The rotor of a small outrunner motor is a steel ring lined with magnets. A cap must join that ring to the spindle, carry the propeller and let cooling air through.

In mm, heights from the motor's mounting face:
- Spindle: seat diameter 5.53, above a 7 mm collar whose top is at 17.3.
- Steel ring: bore 28.8, outside 31, top edge at 16.4.
- Fourteen magnets line the ring, each 21 degrees wide, between radii 12.8 and 14.4, with tops at 15.2. They must end up evenly spaced.
- Stator: 25 across up to 15. Its windings rise to 16.7 within radius 11.5.
- The propeller hub, 14 across, sits at 20.5.
- Peak torque 0.33 N m, speed 22,000 rpm, so runout matters.
- Need: 8,000 a year.

Runout decides the process: crown, spigot and bore are turned in one chucking, and the windows and comb are then milled. 7075-T6 keeps the cap light and strong.

The 5.5 mm bore is 0.03 mm tight on the spindle. A 28.76 mm spigot centres the steel ring and leaves 0.04 mm for glue. The underside at 17.3 mm clears the windings by 0.6 mm.

Six windows between radii 6.3 and 13 mm let the air through and leave spokes 1.8 mm wide. Peak torque puts 330 / 9.65 / 6 = 5.7 N on the middle of each. Over half the spoke's 6.7 mm length that bends it with 19 N mm, about 20 MPa at its thinner outer end. Window corners have 1.2 mm radii.

The spigot ends in a comb of fourteen fingers, 1 mm wide and 2 mm long. They stand in the gaps between the magnets, which are about 1.1 mm, and so space them without a separate jig. The crown slopes from a 12 mm flat for the propeller down to the rim.

CAD program (build123d, mm):

```python
"""Bell cap."""

import math
from build123d import *

POLES = 14
MAGNET_Z = 7.7
MAGNET_H = 7.5
BELL_D = 31
RING_BORE = 28.8
RING_TOP = 16.4
GLUE = 0.04
SPIGOT_Z, SPIGOT_BORE, CAP_UNDER = MAGNET_Z + MAGNET_H, 26.8, 17.3
COMB_Z, FINGER_W = SPIGOT_Z - 2, 1  # the spigot ends in a comb, whose fingers stand between the magnets
RIM_Z, RIM_D, RIM_TOP, SEAT_D, SEAT_Z = 17.5, 28.4, 18.8, 12, 20.5
SPOKES, SPOKE_W, WINDOW_IN, WINDOW_OUT, WINDOW_R = 6, 1.8, 6.3, 13, 1.2
FIT_D = 5.5


def polar(r, degrees):
    return r * math.cos(math.radians(degrees)), r * math.sin(math.radians(degrees))


def turned(profile):
    """The half section (radius, z) of a round piece."""
    return Plane.XZ * Face(Wire.make_polygon(profile))


def cap_window():
    """The opening between two spokes, about +x."""
    with BuildSketch(mode=Mode.PRIVATE) as window:
        Circle(WINDOW_OUT)
        Circle(WINDOW_IN, mode=Mode.SUBTRACT)
        tip = SPOKE_W / 2 / math.sin(math.pi / SPOKES)
        x, y = polar(BELL_D, 180 / SPOKES)
        Polygon((tip, 0), (tip + x, -y), (tip + x, y), align=None, mode=Mode.INTERSECT)
        fillet(window.vertices(), WINDOW_R)
    return window.face()


spigot, bore, c = (RING_BORE - GLUE) / 2, FIT_D / 2, 0.3
window = cap_window()
with BuildPart() as cap:
    revolve(turned([(bore + c, CAP_UNDER), (SPIGOT_BORE / 2, CAP_UNDER), (SPIGOT_BORE / 2, COMB_Z), (spigot - c, COMB_Z), (spigot, COMB_Z + c), (spigot, RING_TOP),
                    (BELL_D / 2, RING_TOP), (BELL_D / 2, RIM_Z), (RIM_D / 2, RIM_TOP), (SEAT_D / 2, SEAT_Z), (bore, SEAT_Z), (bore, CAP_UNDER + c)]), Axis.Z)
    with BuildSketch(Plane.XY.offset(SPIGOT_Z)):
        with PolarLocations(0, SPOKES):
            add(window)
    extrude(amount=SEAT_Z - SPIGOT_Z, mode=Mode.SUBTRACT)
    with BuildSketch(Plane.XY.offset(COMB_Z)):  # a pocket for each magnet
        Circle(BELL_D / 2)
        with PolarLocations(spigot, POLES, 180 / POLES):
            Rectangle(4, FINGER_W, mode=Mode.SUBTRACT)
    extrude(amount=SPIGOT_Z - COMB_Z, mode=Mode.SUBTRACT)

result = cap.part
```
